- Needed: 400 a year, one in each indexing table.
- The table's cam locks a plate at a lever of 101 mm. Where the cam lies along its axis decides the angle at which the plate stops. That angle must be brought within arc seconds of the base's dowels at assembly.
- The part lies between a fixed steel wall and a thrust needle cage, 60 x 85 mm, whose needles roll directly on it. They are 7.8 mm long on a 72.5 mm circle.
- The gap from wall to needles is 2 mm nominal, and differs from table to table.
- A fixed sleeve of 60 mm passes through the middle.
- Thrust up to 5.9 kN, from 600 N m on the locked plate; cam speed 50 rpm; in oil.

One ring can do two jobs here: be the race for the needles and set the cam's place. Moving the cam by 0.01 mm turns the plate by 0.01 / 101 rad, about 20 arc seconds. A grinder can hold that, while chains of tolerances through housing and cam can't.

So the ring is turned from 100Cr6 tube, hardened through, and ground to the thickness measured on each table, about 2 mm. Hardening right through matters, because the last grinding takes off a different amount each time and must still leave a hard track.

The bore is 60.2 mm and slips over the sleeve. The outside matches the cage at 85 mm. With edges broken by only 0.3 mm, the flat face runs from 60.8 to 84.4 mm and covers the needles' track of 64.7 to 80.3 mm. The wall carries the ring over its whole back, so thinness costs no strength.

The model, in FreeCAD:

```python
"""Station shim. z runs along the cam's axis from the table's middle: the needles bear at 143, the wall at 145."""

import FreeCAD as App
import Part
from FreeCAD import Vector

LOOSE = 0.2
BREAK = 0.3
CAM_GEAR_X = (115, 140)
THRUST_CAGE = (60, 85, 3, 7.8, 72.5)
CARRIER_X = (145, 163)
COLLAR_X = (167, 180)
THRUST_CAGE_X = (CAM_GEAR_X[1], COLLAR_X[0] - THRUST_CAGE[2])
SHIM_X = (THRUST_CAGE_X[0] + THRUST_CAGE[2], CARRIER_X[0])


def half_section(*points):
    """A closed outline of (radius, z), to be revolved about z."""
    corners = [Vector(r, 0, z) for r, z in points]
    return Part.Face(Part.makePolygon(corners + corners[:1]))


def turned_ring(bore, outside, start, end, inner=BREAK, outer=BREAK):
    return [
        (bore / 2 + inner, start),
        (outside / 2 - outer, start),
        (outside / 2, start + outer),
        (outside / 2, end - outer),
        (outside / 2 - outer, end),
        (bore / 2 + inner, end),
        (bore / 2, end - inner),
        (bore / 2, start + inner),
    ]


def station_shim_outline():  # the fixed race of the thrust cage, ground to fit: 0.01 of its thickness turns the stations by 20 arc seconds
    return turned_ring(THRUST_CAGE[0] + LOOSE, THRUST_CAGE[1], *SHIM_X)


shim = half_section(*station_shim_outline()).revolve(Vector(0, 0, 0), Vector(0, 0, 1), 360)

result = shim
Part.show(result)
```
